A steel tube, 16 mm outside and 15 mm inside, carries wires and an air tube through a robot's hollow forearm drive. Its front end is held. Your part supports the rear end, where the tube turns up to 270 degrees each way at 425 degrees/s.

Datum: the rear face of the drive's encoder, 50 mm across with a 26 mm bore. Three M2.5 screws on a 44 mm circle come from behind and hold the encoder and brake to the motor housing; their length is free. A 22 mm shaft spins inside the encoder at up to 5,700 rpm and ends 2 mm in from the datum. The steel tube ends 3.5 mm behind the datum. It runs in a bought plastic bush, 16 × 18 × 6 mm. The wires twist and must not rub on the tube's sawn edge. Yearly need: 1,500.

Tube and motor must share one axis, so this is a turned part in 6061, with its spigot and bush seat cut in one chucking.

The spigot, 25.97 mm across, centres it in the encoder's bore. It is only 1.5 mm long and so stays 0.5 mm clear of the spinning shaft. A flange of 50 × 3 mm covers the encoder's rear face, and the three existing screws pass through it, so no fastener is added.

The bush is pressed into an 18 mm seat 6 mm deep. The seat's floor lies 1 mm behind the end of the tube, which leaves it free to turn. Behind the floor the bore narrows to 14.5 mm. This lip is narrower than the tube's 15 mm bore and keeps the wires off the sawn edge. Its own front corner stands 0.25 mm inside the tube's bore and so touches the wires. A sharp 90 degree corner would cut into them as they twist, so it is rounded to 0.3 mm. From there the mouth widens to 19.5 mm, because the wires bend as they leave.

The model, in CadQuery:

```python
"""Tube guide. z runs forward along the drive's axis; the datum, the encoder's rear face, is at z = -61 (J4_BACK)."""

import cadquery as cq

SLIP = 0.03
CLEARANCE = {2.5: 2.9, 3: 3.4, 4: 4.5, 5: 5.5, 8: 9}

J4_END = -40
J4_BRAKE = 12
J4_ENCODER = 9
J4_BACK = J4_END - J4_BRAKE - J4_ENCODER
J4_STACK_D = 50
J4_THROAT = 26
J4_BRAKE_SCREWS = (44, 3, 60)  # pitch circle diameter, count, first angle
J4_TUBE_D = 16
J4_LIP = 14.5
J4_LIP_ROUND = 0.3  # the twisting wires lie on the lip's front corner
TUBE_BUSH, GUIDE_T = (J4_TUBE_D, 18, 6), 3
GUIDE_FRONT, GUIDE_BACK = J4_BACK + 1.5, J4_BACK - 7.5
GUIDE_FLOOR = GUIDE_FRONT - TUBE_BUSH[2]

# (diameter, z) corners
outside = [
    (J4_THROAT - 0.6, GUIDE_FRONT),
    (J4_THROAT - SLIP, GUIDE_FRONT - 0.3),
    (J4_THROAT - SLIP, J4_BACK),
    (J4_STACK_D, J4_BACK),
    (J4_STACK_D, J4_BACK - GUIDE_T),
    (J4_THROAT, J4_BACK - GUIDE_T),
    (J4_THROAT, GUIDE_BACK + 1),
    (J4_THROAT - 2, GUIDE_BACK),
]
bore = [
    (TUBE_BUSH[1] + 1, GUIDE_FRONT),
    (TUBE_BUSH[1], GUIDE_FRONT - 0.5),
    (TUBE_BUSH[1], GUIDE_FLOOR),
    (J4_LIP, GUIDE_FLOOR),
    (J4_LIP, GUIDE_FLOOR - 0.5),
    (J4_LIP + 1.5, GUIDE_BACK + 0.8),
    (J4_LIP + 5, GUIDE_BACK),
]

guide = (
    cq.Workplane("XZ")
    .polyline([(d / 2, z) for d, z in outside + bore[::-1]])
    .close()
    .revolve(360, (0, 0, 0), (0, 1, 0))
)

guide = (
    guide.edges("%CIRCLE")
    .filter(lambda e: abs(e.radius() - J4_LIP / 2) < 0.01 and abs(e.Center().z - GUIDE_FLOOR) < 0.01)
    .fillet(J4_LIP_ROUND)
)

pcd, count, first = J4_BRAKE_SCREWS
screw_holes = (
    cq.Workplane("XY", origin=(0, 0, J4_BACK))
    .polarArray(pcd / 2, first, 360, count)
    .circle(CLEARANCE[2.5] / 2)
    .extrude(-(GUIDE_T + 0.5))
)

result = guide.cut(screw_holes)
```
